Four legs carry our garden swing; this note covers one hand, 4,000 a year.

The leg lies in a plane leaning 15 degrees out from the vertical, and spreads 30 degrees from that plane's upright line. Its head bears along the lower edge of a level steel sleeve, inside a sheet steel socket 71.8 mm wide when coated.

From the head, along the centreline, the ground is at 2,210 mm. Coach screws, 8 × 60 mm with a 24 mm plain shank, enter at mid-width: at 57 mm on the inner face and 117 mm on the outer. Two more hold a ground angle to the outer face, at 2,099 and 2,134 mm, 10 mm either side of the centreline. A brace is held to the outer face by two 5 mm wood screws that reach 35 mm in, at 1,652 mm, 16 mm either side.

Axial load is 650 N push and 210 N pull. The foot stands on wet ground.

Strength hardly matters here: 650 N on a 70 mm square is 0.13 MPa. The screws set the section. Their holes go 60 mm deep, so a 70 mm leg keeps 10 mm of wood behind them, while a 45 mm leg would be drilled right through. It also leaves 1.8 mm in the coated socket, enough for 2.6 % of swelling.

I use planed pine with 7 mm eased edges, cut with two plane saw cuts. The head is mitred 13 degrees, so that it lies along the level sleeve edge although the leg leans. The foot is cut level on both slopes, so the whole section stands on the ground.

Coach screw holes are 8 mm for the first 21 mm and 5.5 mm beyond, which lets the plain shank in without splitting the wood. The brace screws get 3.5 mm pilots, 35 mm deep. Everything is drilled before pressure treatment, so the preservative also reaches the holes and the end grain at the foot.

CAD program (CadQuery, mm):

```python
"""Leg A. The head bears along the sleeve's lower edge; the foot is cut level."""

from math import atan, cos, degrees, radians, sin, tan
import cadquery as cq

HEIGHT = 1950
LEAN, SPREAD = 15, 30  # each A-frame leans out along the beam; each leg spreads fore or aft
BEAM, BEAM_L = 89, 1100  # planed 1 under its nominal size, so that it enters the sleeves when swollen
LEG = 70
BRACE_T = 35
BRACE_L = 1800
TIMBER_R = 7
SLEEVE, SLEEVE_WALL, SLEEVE_R, SLEEVE_L = 95.25, 2, 4, 160  # 3 3/4 inch square tube
SEAM = 38  # the socket's web meets the sleeve this far above its underside
SOCKET_SCREWS = {1: 150, -1: 90}  # cheek: distance from the web's top; staggered, so that the screws pass
ANCHOR_SCREWS = (70, 110)
COACH_D = 8
COACH_L = 60
COACH_PILOT = 5.5
LEAD_L, DRILL_POINT = 21, 118  # the wood is opened so deep for the plain shank
WOOD_PILOT = 3.5
WOOD_PILOT_L = 35
BRACE_SCREW_STEP = (14, 7)  # along and across the brace, either side of the leg's middle
cos_l, tan_l = (f(radians(LEAN)) for f in (cos, tan))
cos_s, sin_s, tan_s = (f(radians(SPREAD)) for f in (cos, sin, tan))
PLAY = (SLEEVE - BEAM) / 2 - SLEEVE_WALL  # the beam lies on the sleeve's floor and is screwed against its front wall
CORNER_X = (BEAM_L - SLEEVE_L) / 2
SEAM_Z = HEIGHT - SLEEVE + SEAM
HEAD = SEAM / cos_l * cos_s - SLEEVE_R * (sin_s + cos_s - 1)  # from the web's top to the leg's head
LEG_L = SEAM_Z / (cos_l * cos_s) - LEG / 2 * tan_s - HEAD
HEAD_MITRE, FOOT_MITRE = degrees(atan(tan_l * cos_s)), degrees(atan(tan_l / cos_s))
BRACE_DROP = (BRACE_L - SLEEVE) / 2 / tan_s
BRACE_SCREWS = [(end * (BRACE_L / 2 - LEG / 2 / cos_s) + k * BRACE_SCREW_STEP[0], k * end * BRACE_SCREW_STEP[1]) for end in (1, -1) for k in (1, -1)]
ANCHOR_SEATS = [cq.Location((0, 0, 0), (0, 90 - LEAN, 0)) * cq.Location((-up, 0, 0)) for up in ANCHOR_SCREWS]


def frame_place(end):
    """An A-frame's plane: x outward, z up its slope. end: 0 or 180."""
    return cq.Location((0, PLAY, 0), (0, 0, end)) * cq.Location((CORNER_X - SEAM * tan_l, 0, SEAM_Z), (0, -LEAN, 0))


def socket_place(end, hand):
    """The top of a socket's web: y outward, z up the leg. hand: 1 or -1."""
    return frame_place(end) * cq.Location((0, 0, 0), (0, 0, 90 - 90 * hand)) * cq.Location((0, SLEEVE / 2, 0), (SPREAD, 0, 0))


def leg_place(end, hand):
    return socket_place(end, hand) * cq.Location((0, -LEG / 2, -HEAD))


def brace_place(end):
    return frame_place(end) * cq.Location(((LEG + BRACE_T) / 2, 0, -BRACE_DROP), (0, 0, -90))


def brace_pilots(hand):
    """Where the brace screws enter a leg's outer face, in the leg's own coordinates."""
    to_leg = leg_place(0, hand).inverse * brace_place(0)
    return [(to_leg * cq.Location((x, -BRACE_T / 2, z))).toTuple()[0] for x, z in BRACE_SCREWS if x * hand < 0]


def anchor_place(end, hand):
    """On the floor at a leg's outer face, with its screws either side of the leg's middle; x outward."""
    middle = leg_place(0, hand) * cq.Location((hand * LEG / 2, 0, sum(ANCHOR_SCREWS) / 2 / cos_s - LEG_L - LEG / 2 * tan_l / cos_s))
    x, y, z = middle.toTuple()[0]
    return cq.Location((0, PLAY, 0), (0, 0, end)) * cq.Location((x + z * tan_l, y - PLAY, 0))


def leg_coach_screws(hand):
    """Where the socket's and the anchor's screws enter a leg, in its own coordinates."""
    to_leg = leg_place(0, hand).inverse * anchor_place(0, hand)
    return [(cheek * LEG / 2, 0, HEAD - drop) for cheek, drop in SOCKET_SCREWS.items()] + [(to_leg * seat).toTuple()[0] for seat in ANCHOR_SEATS]


def coach_bore():
    """A lead hole for the screw's plain shank and a pilot for its thread, along -z."""
    lead, pilot = COACH_D / 2, COACH_PILOT / 2
    step = LEAD_L + (lead - pilot) / tan(radians(DRILL_POINT / 2))
    return (
        cq.Workplane("XZ")
        .polyline([(0, -COACH_L), (pilot, -COACH_L), (pilot, -step), (lead, -LEAD_L), (lead, 0), (0, 0)])
        .close()
        .revolve(360, (0, 0, 0), (0, 1, 0))
    )


hand = 1

bore = coach_bore().val()
leg = (
    cq.Workplane("XY", origin=(0, 0, LEG))
    .rect(LEG, LEG)
    .extrude(-LEG_L - 2 * LEG)
    .edges("|Z")
    .fillet(TIMBER_R)
)

head_plane = cq.Plane(origin=(0, 0, 0), normal=(hand * tan(radians(HEAD_MITRE)), 0, 1))
foot_plane = cq.Plane(origin=(0, 0, -LEG_L), normal=(hand * tan(radians(FOOT_MITRE)), tan_s, 1))
leg = leg.cut(cq.Workplane(head_plane).rect(4 * LEG, 4 * LEG).extrude(4 * LEG))
leg = leg.cut(cq.Workplane(foot_plane).rect(4 * LEG, 4 * LEG).extrude(-4 * LEG))

for at in leg_coach_screws(hand):
    leg = leg.cut(cq.Workplane(obj=bore.moved(cq.Location(at, (0, 90 if at[0] > 0 else -90, 0)))))

pilots = (
    cq.Workplane("YZ", origin=(hand * LEG / 2, 0, 0))
    .pushPoints([(y, z) for _, y, z in brace_pilots(hand)])
    .circle(WOOD_PILOT / 2)
    .extrude(-hand * WOOD_PILOT_L)
)
leg = leg.cut(pilots)

result = leg
```
